- Shows how far a rotary table's crank has turned. One crank turn is 4 degrees at the table, and readings to 10 seconds of arc are wanted.
- Datum: the face of a fixed vernier, 96 mm in diameter, on the crank's axis. Its 13 lines stand 2.75 degrees apart.
- The dial rides on the handwheel's hub, 49.9 mm in diameter, which starts 2 mm from the datum. The back of the handwheel's rim is at 33 mm.
- It turns with the handwheel, but the user must be able to free it, set it to zero by hand and fix it again.
- With the worm swung out, the axis is 48.4 mm above the machine's table, whose edge can reach 1 mm past the datum.
- Oily fingers, coolant, chips.
- Quantity: 600 a year.

Four degrees are 240 minutes, so the dial has 240 lines, 1.5 degrees apart. Two of its spaces are 3 degrees against the vernier's 2.75. The difference is a sixth of a minute, or 10 seconds.

The diameter matches the vernier's 96 mm, so the lines meet on one surface, 1.26 mm apart. They are 0.15 mm wide, and longer at every fifth and tenth. Without figures, zero can't be told from the other tenth lines, so these are numbered from 0 to 230, in figures 3 mm high between the lines and the first groove. The figures are upright for a reader at the handwheel, and count up as the crank turns clockwise. A 97 mm dial would touch the machine's table: at 48 mm radius only 0.4 mm is left.

The length is 32.85 mm. Pushed against the rim, the dial leaves a 0.15 mm gap to the vernier, small enough to read across without parallax. The edge at the gap has only a 0.2 mm chamfer, so the lines run almost up to it.

The 50 mm bore turns on the hub with 0.1 mm of play, and one radial M6 set screw fixes it. Two fine grooves border the screw's band, and the band beyond is the grip for zeroing. Oily fingers slip on smooth chrome, so this band has a straight knurl of 1 mm pitch, 0.4 mm deep and 7 mm wide, from the groove to the end chamfer. Its ridges lie along the axis, square to the fingers' pull. The dial is turned from free-cutting bar, knurled, engraved and chrome plated.

The part in FreeCAD (millimetres):

```python
"""Minute dial. z = 0 is its face at the gap, 0.15 mm from the vernier's face, and z runs toward the handwheel's rim.

DIAL_AT and RIM_AT place the vernier's face and the rim's back along the crank's axis, from the rotary table's axis.
"""

from math import cos, radians

import FreeCAD as App
import Part
from FreeCAD import Vector

EDGE = 0.5
MINUTE_LINE = 0.15
DIAL_AT = 224
RIM_AT = 257
DIAL_D, DIAL_GAP, DIAL_EDGE, DIAL_LINES, DIAL_SCREW_Z = 96, 0.15, 0.2, (17, 25), 21
MINUTE_TICKS = [(1.5 * k, 7.5 if k % 10 == 0 else 6 if k % 5 == 0 else 4.5) for k in range(240)]
HUB_D = 50
KNURL_GROOVES, KNURL_DEPTH = 300, 0.4
FIGURE_LINE, FIGURE_DEPTH, FIGURE_STEP = 0.3, 0.2, 3  # the step from figure to figure is in degrees
# A figure's strokes join these corners, given as y and z at angle 0. A and B are its top, toward the lines.
CORNERS = {"A": (0.7, 9.15), "B": (-0.7, 9.15), "C": (0.7, 10.5), "D": (-0.7, 10.5), "E": (0.7, 11.85), "F": (-0.7, 11.85)}
FIGURES = [
    "AB BF EF AE", "BF", "AB BD CD CE EF", "AB BF CD EF", "AC CD BF",
    "AB AC CD DF EF", "AB AE CD DF EF", "AB BF", "AB BF CD EF AE", "AB AC CD BF EF",
]


def half_section(*corners):
    """Half a turned section through (diameter, z) corners."""
    points = [Vector(d / 2, 0, z) for d, z in corners]
    return Part.Face(Part.makePolygon(points + points[:1]))


def engrave(shape, d, z, way, ticks, width):
    """Cuts a scale's lines into a rim with a 60 degree point, from its edge at z."""
    depth = width * cos(radians(30))
    corners = [Vector(d / 2 - depth, 0, z), Vector(d / 2 + depth, -width, z), Vector(d / 2 + depth, width, z)]
    point = Part.Face(Part.makePolygon(corners + corners[:1]))
    lines = [
        point.extrude(Vector(0, 0, way * length)).rotated(Vector(0, 0, 0), Vector(0, 0, 1), angle)
        for angle, length in ticks
    ]
    return shape.cut(lines)


def figure(strokes):
    """The cutter for one figure at angle 0, upright for a reader at the handwheel."""
    boxes = []
    for start, end in strokes.split():
        (y0, z0), (y1, z1) = CORNERS[start], CORNERS[end]
        corner = Vector(DIAL_D / 2 - FIGURE_DEPTH, y1 - FIGURE_LINE / 2, z0 - FIGURE_LINE / 2)
        boxes.append(Part.makeBox(2 * FIGURE_DEPTH, y0 - y1 + FIGURE_LINE, z1 - z0 + FIGURE_LINE, corner))
    cutter = boxes[0]
    for box in boxes[1:]:
        cutter = cutter.fuse(box)
    return cutter


def engrave_numbers(shape):
    """Numbers the tenth lines, so that a clockwise turn of the crank counts up."""
    cutters = [figure(strokes) for strokes in FIGURES]
    figures = []
    for minute in range(0, 240, 10):
        digits = str(minute)
        for k, digit in enumerate(digits):
            angle = 1.5 * minute + FIGURE_STEP * ((len(digits) - 1) / 2 - k)
            figures.append(cutters[int(digit)].rotated(Vector(0, 0, 0), Vector(0, 0, 1), angle))
    return shape.cut(figures)


def knurl(shape, d, z0, z1):
    """Cuts a straight knurl of 90 degree grooves into a rim, from z0 to z1."""
    root, half = d / 2 - KNURL_DEPTH, 1.2 * KNURL_DEPTH  # so wide, the cutters just clear each other
    corners = [Vector(root, 0, z0), Vector(root + half, -half, z0), Vector(root + half, half, z0)]
    groove = Part.Face(Part.makePolygon(corners + corners[:1])).extrude(Vector(0, 0, z1 - z0))
    grooves = [
        groove.rotated(Vector(0, 0, 0), Vector(0, 0, 1), 360 / KNURL_GROOVES * k)
        for k in range(KNURL_GROOVES)
    ]
    return shape.cut(grooves)


h = RIM_AT - DIAL_AT - DIAL_GAP
grooves = []
for z in DIAL_LINES:
    grooves += [(DIAL_D, z - 0.25), (DIAL_D - 0.6, z - 0.25), (DIAL_D - 0.6, z + 0.25), (DIAL_D, z + 0.25)]

section = half_section(
    (HUB_D, 0),
    (DIAL_D - 2 * DIAL_EDGE, 0),
    (DIAL_D, DIAL_EDGE),
    *grooves,
    (DIAL_D, h - EDGE),
    (DIAL_D - 2 * EDGE, h),
    (HUB_D + 2, h),
    (HUB_D, h - 1),
)
dial = section.revolve(Vector(0, 0, 0), Vector(0, 0, 1), 360)
dial = dial.cut(Part.makeCylinder(6 / 2, DIAL_D, Vector(0, 0, DIAL_SCREW_Z), Vector(-1, 0, 0)))  # set screw
dial = engrave(dial, DIAL_D, 0, 1, MINUTE_TICKS, MINUTE_LINE)
dial = engrave_numbers(dial)
dial = knurl(dial, DIAL_D, DIAL_LINES[1], h)  # grip for zeroing

result = dial
Part.show(result)
```
